The front of our circuit breaker shows whether its contacts are open or closed. Please design the arm on the switching shaft that moves this flag through a thin link.

The shaft is 25 mm in diameter and turns 51°. The link's pin is 3.03 mm thick and sits 32 mm from the shaft's axis. With the breaker open it is straight below the axis, within 1°. Closing swings it toward the rear, until it is 40° below the horizontal. A flat wall stands 31 mm behind the shaft's axis.

The link is 2 mm thick and turns on the pin; the pin must stay fixed in your arm. The link's near face lies 28.6 mm left of the shaft's middle, and the arm stands to the right of it. The arm must never slip on the shaft, as the flag would then lie about the contacts. The force is slight. Indoor switchroom; 4,000 a year.

A flag that slips could show "open" on live contacts, so the arm is welded to the shaft. That calls for a weldable steel: 4 mm S355, laser cut. The force on it is slight.

The hub is 32 mm across with a 25.1 mm hole, which leaves about 3.4 mm of metal round the shaft.

The wall decides the arm's end. Closed, the pin's axis is 32 × cos 40° = 24.5 mm behind the shaft's axis, so 6.5 mm remain to the wall. I round the end to 4.5 mm radius, which clears the wall by 2 mm and leaves 3 mm round the hole. An end of 10 mm radius would strike the wall.

The hole is finished to 3.0 mm, so that the 3.03 mm pin is a press fit and needs no clip.

The part in build123d (millimetres):

```python
"""Flag crank, drawn about the shaft's axis (y), with its arm along +x and y = 0 in the middle of its thickness.

In the open breaker the arm hangs straight down. It is welded on with its middle 26.3 left of the shaft's middle, 0.3 clear of the link.
"""

import math
from build123d import *

PLAY = 0.1  # play of the hub's hole on the shaft, before it is welded


def polar(centre, radius, angle):
    return centre[0] + radius * math.cos(math.radians(angle)), centre[1] + radius * math.sin(math.radians(angle))


def heading(a, b):
    return math.degrees(math.atan2(b[1] - a[1], b[0] - a[0]))


SHAFT_D = 25
CRANK_R = 32
LINK_T = 4
CUT = Mode.SUBTRACT


def belt(*discs):
    """The outline drawn tight, anticlockwise, round (centre, radius) discs; a negative radius is a hollow, none a corner."""
    runs = []
    for (a, ra), (b, rb) in zip(discs, discs[1:] + discs[:1]):
        out = heading(a, b) - 90 + math.degrees(math.asin(max(-1, min(1, round((ra - rb) / math.dist(a, b), 12)))))
        runs.append((polar(a, ra, out), polar(b, rb, out), out))
    edges = []
    for (centre, r), (_, arrive, before), (leave, reach, after) in zip(discs, runs[-1:] + runs, runs):
        if r:
            turn = (after - before) % 360 if r > 0 else -((before - after) % 360)
            edges.append(Edge.make_three_point_arc(arrive, polar(centre, r, before + turn / 2), leave))
        if math.dist(leave, reach) > 1e-5:
            edges.append(Edge.make_line(leave, reach))
    return Face(Wire(edges))


def holes(d, *centres):
    with Locations(*centres):
        Circle(d / 2, mode=CUT)


def crank(r, t, *arms):
    """A hub on the switching shaft with arms to (place, radius, hole); the first lies along x."""
    with BuildPart() as body:
        with BuildSketch(Plane.XZ):
            Circle(r)
            add(belt(((0, 0), 10), *[arm[:2] for arm in arms]))
            holes(SHAFT_D + PLAY, (0, 0))
            for place, _, d in arms:
                holes(d, place)
        extrude(amount=t / 2, both=True)
    return body.part


result = crank(16, LINK_T, ((CRANK_R, 0), 4.5, 3))
```
